The push buttons of an ultraviolet cabinet stick through its front window. Their backs need a shield against the UV-C light and the machinery inside.

Datum: the window's inner face and the centre of the control plate. The window has a cut-out of 250 x 80 mm, centred 4 below the datum. Button bodies and wiring reach 37 behind the glass. Four M3 screws come through from the front at 149 left and right, 50 above and below; nobody can hold a nut behind them. A moving carriage passes 64 behind the glass; leave it at least 15.

Two 4 mm cables leave upward, 110 to the right of the centre as seen from the front. Voltage is 24 V. Make 100 a year.

Sheet metal stops UV-C completely and doesn't age in it, so the cover is a box folded from 1.5 mm 5052 aluminium, which bends without cracking, and anodised.

The depth comes from both neighbours. At 46 mm there are 7.5 mm inside behind the buttons, and 18 mm outside to the carriage.

The body is 276 mm wide and covers the cut-out with room for the wires. A 17 mm foot on each side lies on the glass. The feet have 4.2 mm holes for self-clinching M3 nuts, so the screws are tightened from the front alone. Two more flanges close the top and bottom. They stop 2 mm short of the glass, so that the feet seat first. Plain flanges would leave a slit 3.4 mm wide at each of the four corners, between them and the side walls, and let UV-C in. So each flange has a tab at both ends, which turns round the corner and laps the side wall from outside by 7 mm, with 0.3 mm of play. The tabs are folded first, then the feet and the side walls, and the top and bottom last.

The tabs stop 4.5 mm short of the back and of the glass, to clear the bends. A hole about 3.4 by 4.5 mm stays open at both ends of each tab, and lets UV-C in. At the back, a piece of aluminium tape 20 mm square must be pressed round each corner from outside. The 2 mm gaps along the glass let UV-C in too. Once the screws are tight, and before the window goes into the cabinet, tape 20 mm wide must close each gap from outside over the full width of the box, with 5 mm on the wall and the rest on the glass. It must run on 10 mm past each end, pressed down onto the tab and the foot, to close the holes there. The model still lacks all of this tape. Whoever takes the cover off later must renew the tape along the glass.

The cables leave through a 20 mm hole in the top wall, 110 mm right of the centre, with a rubber grommet against the cut edge.

CAD program (build123d, mm):

```python
"""Control cover. Shields the contact blocks from the lamps and the carriage.

The origin is the brief's datum. Here +z (UP) points out through the window to the front, and +y (BACK) points up the window.
"""

from build123d import *

RIGHT, BACK, UP = Vector(1, 0, 0), Vector(0, 1, 0), Vector(0, 0, 1)
BOTH = (-1, 1)
ON_BASE = (Align.CENTER, Align.CENTER, Align.MIN)
CLINCH = {3: (4.2, 6.3, 1.5), 4: (5.4, 7.9, 2), 5: (6.4, 8.7, 2)}  # self-clinching nuts: hole, body and its height
PANEL_SCREWS = [(s * 149, t * 50) for s in BOTH for t in BOTH]
COVER_W, COVER_H, COVER_DEEP, COVER_T, COVER_FOOT = 276, 110, 46, 1.5, 17  # its back stays 18 from the passing carriage
COVER_CABLE_X, COVER_GROMMET = 110, 20
COVER_TAB, COVER_PLAY = 10, 0.3  # tabs of the top and bottom lap the side walls from outside


def at(origin, z=UP, x=None):
    """A place by its origin and the directions of its z and x."""
    return Location(Plane(origin, x_dir=x, z_dir=z))


def peg(d, starts, way, length, mode=Mode.ADD):
    with Locations(*[at(start, way) for start in starts]):
        Cylinder(d / 2, length, align=ON_BASE, mode=mode)


def bore(d, starts, way, depth):
    peg(d, starts, way, depth, Mode.SUBTRACT)


def strip(points, t):
    """The section of a sheet whose middle runs through the points, bent to an inside radius of one thickness."""
    points = [Vector(*p) for p in points]
    ways = [(b - a).normalized() for a, b in zip(points, points[1:])]
    sides = [way.rotate(Axis.Z, 90) for way in ways]
    mitres = [sides[0], *[(a + b) / (1 + a.dot(b)) for a, b in zip(sides, sides[1:])], sides[-1]]
    left, right = [[p + m * (s * t / 2) for p, m in zip(points, mitres)] for s in (1, -1)]
    with BuildSketch(mode=Mode.PRIVATE) as section:
        Polygon(*right, *left[::-1], align=None)
        for k in range(1, len(points) - 1):
            inner, outer = (left[k], right[k]) if ways[k - 1].cross(ways[k]).Z > 0 else (right[k], left[k])
            fillet(section.vertices().sort_by_distance(inner)[0], t)
            fillet(section.vertices().sort_by_distance(outer)[0], 2 * t)
    return section.sketch


def fold(origin, along, up, points, width, t):
    """Adds bent sheet: the points lie in the plane of along and up, and the width is centred on it."""
    plane = Plane(origin, x_dir=along, z_dir=along.cross(up))
    extrude((plane * strip(points, t)).faces()[0], amount=width / 2, both=True)


def flange(heel, out, up, width, height, t):
    """Adds a square flange to a sheet; heel is the middle of the bend's outer corner."""
    fold(heel, out, up, [(-3 * t, t / 2), (-t / 2, t / 2), (-t / 2, height)], width, t)


t, w, deep = COVER_T, (COVER_W - COVER_T) / 2, COVER_T / 2 - COVER_DEEP
end = COVER_W / 2 + COVER_FOOT
with BuildPart() as cover:
    fold((0, 0, 0), RIGHT, UP, [(-end, -t / 2), (-w, -t / 2), (-w, deep), (w, deep), (w, -t / 2), (end, -t / 2)], COVER_H, t)
    for s in BOTH:
        flange((0, s * (COVER_H / 2 + 2 * t), -COVER_DEEP), BACK * s, UP, COVER_W - 6 * t, COVER_DEEP - 2, t)
        tab = COVER_W / 2 + COVER_PLAY + t / 2  # the tabs end 3 t from back and glass, clear of the bends
        fold((0, s * (COVER_H / 2 + 2 * t), -COVER_DEEP / 2), RIGHT, BACK * s, [(-tab, -COVER_TAB), (-tab, -t / 2), (tab, -t / 2), (tab, -COVER_TAB)], COVER_DEEP - 6 * t, t)
    bore(CLINCH[3][0], [(x, y, 0) for x, y in PANEL_SCREWS], -UP, t)
    bore(COVER_GROMMET, [(COVER_CABLE_X, COVER_H / 2, -20)], BACK, 3 * t)

result = cover.part
```
